Two of these, one turned over about y, form the body of a two-pole charging head. Datum: middle of the body's back; y back, z from the joint (mm).

- Electrode: 97.3 wide, 10 thick, centred on z 9.8. Front R77 about y -100; 10 mm holes at x ±39, y -24; ears at x ±41.5 to 48.65 reach back to y 1, the rest to y -16. It slides 1.6 along y; these places are at mid-travel, where it docks.
- Two springs, 6 across, at x ±28, backs at y -2.
- Cover at z 15: M3 screws at (±20, -8.5) and (0, -7.5); M3 through bolts at (±38, -8.5).
- Circuit board: front at y 5, on two M3 screws along y at x ±17, z 0. The same screws hold the head on two struts, 8 across, that end at y 9 behind the board and back the head against the push. A post on the upper cover, held by the screw at (0, -7.5), keeps the head from tipping on them.
- Two sensor pads, 25 × 29 and 3.7 thick, face the R77 block at ±50°, squeezed by 0.6. From the top of each, a flexible tail runs over the cover to the board, at about z 27 beside the body.
- Poles stay insulated, at up to 29.4 V and 18 A.
- Push: 25 N. Ten a year.

Splitting the body at mid-height makes both halves alike, and gives each a flat face for the printer. PLA insulates and carries the push.

Each half is 15 mm high. A 4.6 mm shelf carries the electrode in a pocket 98 mm wide and 10.4 mm high. Two pins of 8.4 mm in the electrode's 10 mm holes give the 1.6 mm of travel and stop it both ways. They stand 1.4 mm above the top face, to locate the cover. Dowel holes beneath them align the halves.

The front lies 1 mm behind the contact face, so that only metal and pads touch. Between the poles the shelf is cut back 3 mm further, as a groove that keeps them apart.

Behind the electrode are channels for the springs, holes for melted-in inserts and sleeves for the bolts. Half pockets at the joint shut in the nuts that hold the board and the head. The pad seats are 5 mm thick. Beside each, a slotted prong points forward at 45°, printed on support. On the upper half it lies 12 mm below the pad's tail, and catches it if it sags.

CAD program (build123d, mm):

```python
"""Carrier half. One of two like halves: it guides an electrode, and has half of each sensor seat and two prongs that catch a sensor's tail if it sags."""

import math
from build123d import *

FIT = 0.2                                   # play of a printed fit
LEAD = 0.4                                  # lead-in chamfer
CLEAR = {2: 2.3, 2.5: 2.8, 3: 3.4}          # clearance holes
NUT = {2: (4, 1.6), 2.5: (5, 2), 3: (5.5, 2.4)}   # ISO 4032: across flats, height
NUT_POCKET = 5.7
INSERT_D, INSERT_L = 4, 4                   # M3 heat-set insert: hole, length
STRUT_X = 17
FACE_R, FACE_Y = 77, -100                   # the convex block of the robot to be charged, when docked
SETBACK = 1                                 # of the plastic, so that only electrodes and sensors touch
BODY_X, POCKET_X, BODY_CORNER = 52.5, 49, 3
SHELF = 4.6
ELECTRODE_T = 10
POLE_Z = SHELF + FIT + ELECTRODE_T / 2      # middle of an electrode, which slides between shelf and lid
HALF_H = SHELF + ELECTRODE_T + 2 * FIT
BACK_WALL, BACK_WALL_X, GROOVE, GROOVE_X = 2, 41, 4, 46
HOLE_Y = -8.5
INNER_X = 20
OUTER_X = 38
SLEEVE_D, BOSS_D, BOSS_DEPTH = 6, 8, 8.5    # round the through bolts and the inserts
POLE_TRAVEL = 1.6                           # of an electrode; it is half way in when docked
STOP_X, STOP_Y, STOP_HOLE, PILOT_H = 39, -24, 10, 1.4   # pins that stop an electrode both ways and locate its cover
STOP_D = STOP_HOLE - POLE_TRAVEL
DOWEL_D, DOWEL_L = 3, 10                    # between the carrier's halves
SPRING_X = 28
SPRING_D = 6
SPRING_GUIDE_Y = -13
TRAP_Y = -4.5                               # nuts of the strut screws
POST_SCREW_Y = -7.5
SEAT_ROOT, SEAT_T = 22, 5
FACING_T, FILM_T, BACKING_T = 0.5, 0.2, 3
PAD_ANGLE, PAD_PROUD = 50, 0.6              # each pad faces the block squarely, and the docked block squeezes it by so much: about 3 N, and 8 N at the poles' stops
SEAT_BACK = FACING_T + FILM_T + BACKING_T - PAD_PROUD
FILM_W = 25
PRONG_ROOT, PRONG_ANGLE, PRONG_L, PRONG_W, PRONG_T, PRONG_SLOT = (53, -17), -45, 41, 9, 5, 2.5
PRONG_HEEL = 8.6                            # a prong thickens toward its root
END_ANGLE = math.degrees(math.asin(POCKET_X / FACE_R))
BOARD_Y, BOARD_BOSS_D = 5, 6.5
X, Y, Z = Vector(1, 0, 0), Vector(0, 1, 0), Vector(0, 0, 1)
UP = (Align.CENTER, Align.CENTER, Align.MIN)


def at(point, z, x=None):
    """A place at a point, with its z (and x) axis along the given ways."""
    return Plane(Vector(point), x_dir=x, z_dir=z).location


def block(x, y, z, mode=Mode.ADD):
    """A box between two values of each of x, y and z."""
    with Locations((min(x), min(y), min(z))):
        Box(*(abs(b - a) for a, b in (x, y, z)), align=Align.MIN, mode=mode)


def pin(point, along, d, length):
    with Locations(at(point, along)):
        Cylinder(d / 2, length, align=UP)


def bore(point, along, d, depth, lead=0):
    with Locations(at(point, along)):
        Cylinder(d / 2, depth, align=UP, mode=Mode.SUBTRACT)
        if lead:
            Cone(d / 2 + lead, d / 2, lead, align=UP, mode=Mode.SUBTRACT)


def hexagon(point, along, corner, flats, depth):
    with BuildSketch(Plane(Vector(point), x_dir=corner, z_dir=along)) as outline:
        RegularPolygon(flats / 2, 6, major_radius=False)
    extrude(outline.sketch, depth, dir=along, mode=Mode.SUBTRACT)


def nut_pocket(seat, along, corner, depth):
    hexagon(seat, along, corner, NUT_POCKET, depth)


def insert_hole(point, along, depth=INSERT_L + 1.5):
    bore(point, along, INSERT_D, depth)


def on_face(angle):
    """A place on the head's contact face: x along the arc, y into the head."""
    return Pos(0, FACE_Y) * Rot(0, 0, -angle) * Pos(0, FACE_R)


def head_outline():
    end = (on_face(END_ANGLE) * Pos(0, SETBACK)).position
    corner = end.Y + (BODY_X - end.X) / math.tan(math.radians(END_ANGLE))
    with BuildSketch() as outline:
        with BuildLine():
            Polyline((end.X, end.Y), (BODY_X, corner), (BODY_X, 0), (-BODY_X, 0), (-BODY_X, corner), (-end.X, end.Y))
            ThreePointArc((-end.X, end.Y), (0, FACE_Y + FACE_R + SETBACK), (end.X, end.Y))
        make_face()
        fillet(outline.vertices().group_by(Axis.Y)[-1], BODY_CORNER)
    return outline.sketch


def prong():
    """Origin on top of its root; it points along x."""
    with BuildPart() as finger:
        with BuildSketch():
            with Locations((PRONG_L / 2 - 3, 0)):
                RectangleRounded(PRONG_L + 6, PRONG_W, 2.5)
            with Locations((PRONG_L / 2 + 1.5, 0)):
                SlotOverall(PRONG_L - 10, PRONG_SLOT, mode=Mode.SUBTRACT)
        extrude(amount=-PRONG_HEEL)
        with BuildSketch(Plane.XZ):
            Polygon((6, -PRONG_HEEL), (PRONG_L, -PRONG_HEEL), (PRONG_L, -PRONG_T), (PRONG_L - 6, -PRONG_T), align=None)
        extrude(amount=PRONG_W, both=True, mode=Mode.SUBTRACT)
    return finger.part


outline, finger = head_outline(), prong()
with BuildPart() as half:
    extrude(outline, HALF_H, dir=Z)
    with BuildSketch() as seats:
        with Locations(on_face(PAD_ANGLE) * Pos(-SEAT_ROOT, SEAT_BACK)):
            Rectangle(SEAT_ROOT + FILM_W / 2, SEAT_T, align=Align.MIN)
        fillet(seats.vertices().sort_by(Axis.X)[-1], 3)
        mirror(about=Plane.YZ)
    extrude(amount=HALF_H)
    for s in (1, -1):
        with Locations(Pos(s * PRONG_ROOT[0], PRONG_ROOT[1], HALF_H) * Rot(0, 0, 90 - s * (90 - PRONG_ANGLE))):
            add(finger)
    block((-POCKET_X, POCKET_X), (-50, -BACK_WALL), (SHELF, HALF_H), Mode.SUBTRACT)
    for s in (1, -1):
        block((s * BACK_WALL_X, s * POCKET_X), (-BACK_WALL, 0), (SHELF, HALF_H), Mode.SUBTRACT)
    with BuildSketch():  # the groove that keeps the poles apart
        with Locations((0, FACE_Y)):
            Circle(FACE_R + GROOVE)
        Rectangle(2 * GROOVE_X, 100, mode=Mode.INTERSECT)
    extrude(amount=SHELF, mode=Mode.SUBTRACT)
    # behind the electrode: bosses for the covers' screws, and a channel for each spring
    block((-BOSS_D / 2, BOSS_D / 2), (POST_SCREW_Y - BOSS_D / 2, -BACK_WALL), (SHELF, HALF_H))
    insert_hole((0, POST_SCREW_Y, HALF_H), -Z, BOSS_DEPTH)
    channel = SPRING_D / 2 + FIT
    for s in (1, -1):
        block((s * (INNER_X - BOSS_D / 2), s * (OUTER_X - 2)), (SPRING_GUIDE_Y, -BACK_WALL), (SHELF, HALF_H))
        block((s * SPRING_X - channel, s * SPRING_X + channel), (SPRING_GUIDE_Y, -BACK_WALL), (POLE_Z - channel, HALF_H), Mode.SUBTRACT)
        insert_hole((s * INNER_X, HOLE_Y, HALF_H), -Z, BOSS_DEPTH)
        pin((s * OUTER_X, HOLE_Y, SHELF), Z, SLEEVE_D, HALF_H - SHELF)
        bore((s * OUTER_X, HOLE_Y, 0), Z, CLEAR[3], HALF_H)
        pin((s * STOP_X, STOP_Y, SHELF), Z, STOP_D, HALF_H + PILOT_H - SHELF)
        chamfer(half.edges(Select.LAST).group_by(Axis.Z)[-1], LEAD)
        bore((s * STOP_X, STOP_Y, 0), Z, DOWEL_D + FIT / 2, DOWEL_L / 2 + LEAD, LEAD)
        pin((s * STRUT_X, 0, 0), Y, BOARD_BOSS_D, BOARD_Y)
        bore((s * STRUT_X, BOARD_Y, 0), -Y, CLEAR[3], BOARD_Y + 11)
        nut_pocket((s * STRUT_X, TRAP_Y, 0), -Y, X, NUT[3][1] + FIT)
    block((-BODY_X, BODY_X), (-1, 10), (-10, 0), Mode.SUBTRACT)

result = half.part
```
